An exoskeleton's right arm hangs from a motor behind the shoulder. This link joins the motor's output to a hinge block further out. 20 a year.

Datum: the motor's axis and output face; the arm is in its neutral pose.
- Output: 20 mm pilot 3 mm high, six M4 cap screws on a 35 mm circle, a 3 mm dowel at 21 mm radius, inboard, midway between two of the screws.
- The hinge block lies on a line that rises 28° outward and passes 32 mm below the axis. Measured along it from the foot of that perpendicular, its 8 mm thick, 40 mm high tongue starts at 73 and its body at 112. The tongue's seat is 8 mm from the output face. Two M5 threads sit at 82, 10 mm either side of the line.
- Stops: 10 mm sleeves outboard of the axis at 42.5 mm radius, 25° above and 70° below horizontal, in a 3.5 mm gap behind the link. They must catch it at 38° up and 33° down.
- Load: 17 N m about the axis, 51 N m tilting.

The tilting moment reaches this link mostly as twist, so it is one deep piece without joints, milled from 7075. A bent strip would be cheaper but has no depth for the pilot hole, the block's seat and the stop.

The plate is 10 mm thick. A 58 mm round head surrounds the output and runs into a 56 mm wide arm along the 28° line. The head's floor is 6 mm, so the 4 mm high screw heads finish flush.

The block's tongue lies in a groove 2 mm deep and 40.2 mm wide. The groove's walls take the torque about the motor's axis, and the two M5 screws hold the tongue down against the twist. The link ends at 111.5 mm, half a millimetre short of the block's body.

Pockets with a 3 mm floor lighten the middle and the area under the tongue, with 5 mm rims round the edge.

On the rear, a lug 8 mm wide and 3 mm high stands 25° below horizontal. It meets the sleeves at the required angles and clears the plate behind by 0.5 mm.

The part in FreeCAD (millimetres):

```python
"""Right inner link.

The origin is on the motor's axis, at its output face: x outward, y down, z away from the motor.
"""

import math
import FreeCAD as App
import Part
from FreeCAD import Vector

KINK = 28
ARM_DROP = 32
CLEAR = {2.5: 2.9, 3: 3.4, 4: 4.5, 5: 5.5, 6: 6.6}
MOUNT_PCD = 85
PILOT_D = 20
OUTPUT_PCD = 35
OUTPUT_ANGLES = range(30, 360, 60)
HUB_T = 6
DOWEL = (3, 14)
DOWEL_R = 21
DOWEL_ANGLE = 180
STOP_LUG, J1_LUG_ANGLE = (10, 8, 3), -25  # the stops meet a lug on the link's rear, in a gap too low for a finger
LINK_W, LINK_T, LINK_END_A, LINK_HEAD, LINK_NOSE, LINK_TAPER = 58, 10, 111.5, 56, 46, 10
LINK_SCREW_A, LINK_SCREW_H, LINK_GROOVE, LINK_FLOOR, LINK_RIM = 82, 10, 2, 3, 5
BLOCK_H = 40
BLOCK_TONGUE_A = 73
TONGUE_POCKET_A = 97
TONGUE_POCKET = (15, 28)
SIDES = (1, -1)  # above and below the 28° line


def sin(degrees):
    return math.sin(math.radians(degrees))


def cos(degrees):
    return math.cos(math.radians(degrees))


def polar(r, degrees):
    return Vector(r * cos(degrees), r * sin(degrees), 0)


def circle_of(pcd, angles):
    return [polar(pcd / 2, a) for a in angles]


def move(x=0, y=0, z=0):
    return App.Placement(Vector(x, y, z), App.Rotation())


def turn(degrees):
    return App.Placement(Vector(), App.Rotation(Vector(0, 0, 1), degrees))


def unit(v):
    return v * (1 / v.Length)


def arc(start, middle, end):
    return Part.Arc(start, middle, end).toShape()


def rounded(corners):
    """The edges of an open line through (point, corner radius)."""
    edges = []
    last = corners[0][0]
    for i in range(1, len(corners) - 1):
        p, r = corners[i]
        back = unit(corners[i - 1][0] - p)
        ahead = unit(corners[i + 1][0] - p)
        half = back.getAngle(ahead) / 2
        reach = r / math.tan(half)
        start, end = p + back * reach, p + ahead * reach
        middle = p + unit(back + ahead) * (r / math.sin(half) - r)
        edges += [Part.makeLine(last, start), arc(start, middle, end)]
        last = end
    edges.append(Part.makeLine(last, corners[-1][0]))
    return edges


def rounded_box(length, width, height, r, place):
    """A box with rounded upright edges, centred on place in x and y."""
    box = Part.makeBox(length, width, height, Vector(-length / 2, -width / 2, 0))
    upright = [e for e in box.Edges if e.BoundBox.ZLength > height / 2]
    return box.makeFillet(r, upright).transformed(place.toMatrix())


def holes(points, d, start, end):
    """Plain holes along z."""
    return [Part.makeCylinder(d / 2, end - start, Vector(p.x, p.y, start)) for p in points]


def output_holes(thickness):
    """What bolts to an output: six M4 and the dowel."""
    return (holes(circle_of(OUTPUT_PCD, OUTPUT_ANGLES), CLEAR[4], 0, thickness)
            + holes([polar(DOWEL_R, DOWEL_ANGLE)], DOWEL[0] + 0.1, 0, thickness))


KINKED = turn(-KINK) * move(0, ARM_DROP)  # the frame of the 28° line: x = a, outward along it from the foot of the perpendicular; y = -h, where h is the height above it, square to it


def on_kink(a, h):
    return KINKED.multVec(Vector(a, -h, 0))


def meets(h, y):
    """Where the line at height h above the 28° line crosses y."""
    foot = on_kink(0, h)
    return Vector((y - foot.y) * -cos(KINK) / sin(KINK) + foot.x, y, 0)


def link_outline():
    half, head, nose, neck = LINK_W / 2, LINK_HEAD / 2, LINK_NOSE / 2, LINK_END_A - LINK_TAPER
    edges = rounded([(Vector(0, -half, 0), 0), (meets(head, -half), 10), (on_kink(neck, head), 4), (on_kink(LINK_END_A, nose), 2), (on_kink(LINK_END_A, -nose), 2),
                     (on_kink(neck, -head), 4), (meets(-head, half), 20), (Vector(0, half, 0), 0)])
    edges.append(arc(Vector(0, half, 0), Vector(-half, 0, 0), Vector(0, -half, 0)))
    return Part.Face(Part.Wire(edges))


def lightening_pocket():
    """The pocket between the hub's round wall and the hinge block, with 4 mm corners."""
    r = 4
    hub = LINK_W / 2 - 2
    side, head, end = LINK_W / 2 - LINK_RIM, LINK_HEAD / 2 - LINK_RIM, BLOCK_TONGUE_A - 8
    # the corners against the hub's wall touch both the wall and the straight sides
    x = math.sqrt((hub + r) ** 2 - (side - r) ** 2)
    edges = rounded([(Vector(x, -side, 0), 0), (Vector((end - side * sin(KINK)) / cos(KINK), -side, 0), r), (on_kink(end, -head), r),
                     (meets(-head, side), 20 - LINK_RIM), (Vector(x, side, 0), 0)])
    upper, lower = Vector(x, side - r, 0), Vector(x, r - side, 0)
    upper_touch, lower_touch = unit(upper) * hub, unit(lower) * hub
    upper_middle = upper + unit(Vector(0, 1, 0) - unit(upper)) * r
    lower_middle = lower + unit(Vector(0, -1, 0) - unit(lower)) * r
    edges += [arc(Vector(x, side, 0), upper_middle, upper_touch),
              arc(upper_touch, Vector(hub, 0, 0), lower_touch),
              arc(lower_touch, lower_middle, Vector(x, -side, 0))]
    return Part.Face(Part.Wire(edges))


def link_pockets():
    """The recess for the output screws, the lightening pockets and the groove for the hinge block."""
    recess = Part.makeCylinder(LINK_W / 2 - LINK_RIM - 1, LINK_T, Vector(0, 0, HUB_T))
    pocket = lightening_pocket().extrude(Vector(0, 0, LINK_T)).translated(Vector(0, 0, LINK_FLOOR))
    tongue = rounded_box(*TONGUE_POCKET, LINK_T, 4, KINKED * move(TONGUE_POCKET_A, 0, LINK_FLOOR))
    length = LINK_END_A - BLOCK_TONGUE_A + 10
    groove = rounded_box(length, BLOCK_H + 0.2, LINK_T, 3.5,
                         KINKED * move(BLOCK_TONGUE_A - 4 + length / 2, 0, LINK_T - LINK_GROOVE))
    return [recess, pocket, tongue, groove]


def stop_lug(angle=0):
    return rounded_box(*STOP_LUG, 1, turn(angle) * move(MOUNT_PCD / 2, 0, -STOP_LUG[2]))


LINK_SCREWS = [on_kink(LINK_SCREW_A, s * LINK_SCREW_H) for s in SIDES]

link = link_outline().extrude(Vector(0, 0, LINK_T))
link = link.fuse(stop_lug(-J1_LUG_ANGLE)).removeSplitter()
for pocket in link_pockets():
    link = link.cut(pocket)

cutters = holes([Vector()], PILOT_D, 0, HUB_T)
cutters.append(Part.makeCone(PILOT_D / 2 + 0.5, PILOT_D / 2, 0.5))
cutters += output_holes(HUB_T)
cutters += holes(LINK_SCREWS, CLEAR[5], 0, LINK_T)
for cutter in cutters:
    link = link.cut(cutter)

result = link
Part.show(result)
```
